Three small posts hold the end plate of a spring-applied brake at a set distance from its magnet body. We make 400 brakes a year, so 1,200 posts.

Measure from the magnet's pole face. Each post stands in a round seat, 5.6 across and 2.0 deep below that face. Above the face come the armature, 3.8 thick, and the lined disc, 5.0 thick; the end plate rests on the posts. With the brake closed, the air gap between pole and armature must be 0.2. An M3 screw passes through plate and post into the body.

The armature slides along the posts in notches 5.8 wide and must not stick to them magnetically. Braking pushes each post sideways with up to 23 N at the armature and 23 N at the plate. The brake runs dry, and no loose coating may reach the linings.

Length is what counts, because it sets the air gap: 2.0 + 0.2 + 3.8 + 5.0 = 11.0 mm. The post is turned, drilled and parted from bar, then faced to that length.

Stainless 303 suits it in three ways. It is nearly non-magnetic, so the armature isn't drawn to it. It needs no plating, which would alter the length or flake. It also turns easily.

At 5.5 across, the post leaves 0.3 of play in the armature's notches and 0.1 in its seat. The 3.2 bore clears the M3 screw. The side loads bend it at the pole face with about 23 x 9 + 23 x 2 = 253 N mm, or 17.5 MPa, so the wall of 1.15 is ample. Small outer chamfers of 0.2 let it drop into the seat and stand square on its floor.

CAD program (build123d, mm):

```python
"""Brake post.

z = 0 is the end that stands in the seat, 2.0 below the pole face, and +z points to the end plate.
The constants that end in _Z count from another zero, 3.5 below the pole face; only their differences shape the post.
"""

from math import dist
from build123d import *

SEAM = 0.2
FRONT_BEARING = (40, 52, 7)  # 6808
FRONT_BEARING_Z = -22
RETAINER_Z = FRONT_BEARING_Z + FRONT_BEARING[2]
RETAINER_T = 3
RETAINER_ROOM = 0.5  # gap between the front bearing's retainer and the magnet body
BRAKE_Z = RETAINER_Z + RETAINER_T + RETAINER_ROOM
BRAKE_T = 15
AIR_GAP = 0.2
ARMATURE_T = 3.8
LINING_T = 1
CARRIER_T = 3
POLE_Z = BRAKE_Z + BRAKE_T
ARMATURE_Z = POLE_Z + AIR_GAP
LINING_Z = ARMATURE_Z + ARMATURE_T
CARRIER_Z = LINING_Z + LINING_T
PLATE_Z = CARRIER_Z + CARRIER_T + LINING_T
POST_D = 5.5
POST_BORE = 3.2
POST_Z = POLE_Z - 2
POST_L = PLATE_Z - POST_Z
BRAKE_POST = ([(POST_D, 0, SEAM), (POST_D, POST_L, SEAM)], [(POST_BORE, 0), (POST_BORE, POST_L)])


def contours(section):
    """The outer and the inner contour of a turned section, with their chamfers worked in."""
    outer, inner = section
    loop, points = [*outer, *inner[::-1]], []
    for k, (d, z, *edge) in enumerate(loop):
        ends = [(d, z)]
        if edge:
            ends = []
            for next_d, next_z, *_ in (loop[k - 1], loop[(k + 1) % len(loop)]):
                share = edge[0] / dist((d / 2, z), (next_d / 2, next_z))
                ends.append((d + (next_d - d) * share, z + (next_z - z) * share))
        points.append(ends)
    return sum(points[:len(outer)], []), sum(points[len(outer):], [])[::-1]


def half_section(section):
    outer, inner = contours(section)
    with BuildSketch(Plane.XZ) as sketch:
        Polygon(*[(d / 2, z) for d, z in outer + inner[::-1]], align=None)
    return sketch.sketch


with BuildPart() as post:
    revolve(half_section(BRAKE_POST), Axis.Z)

result = post.part
```
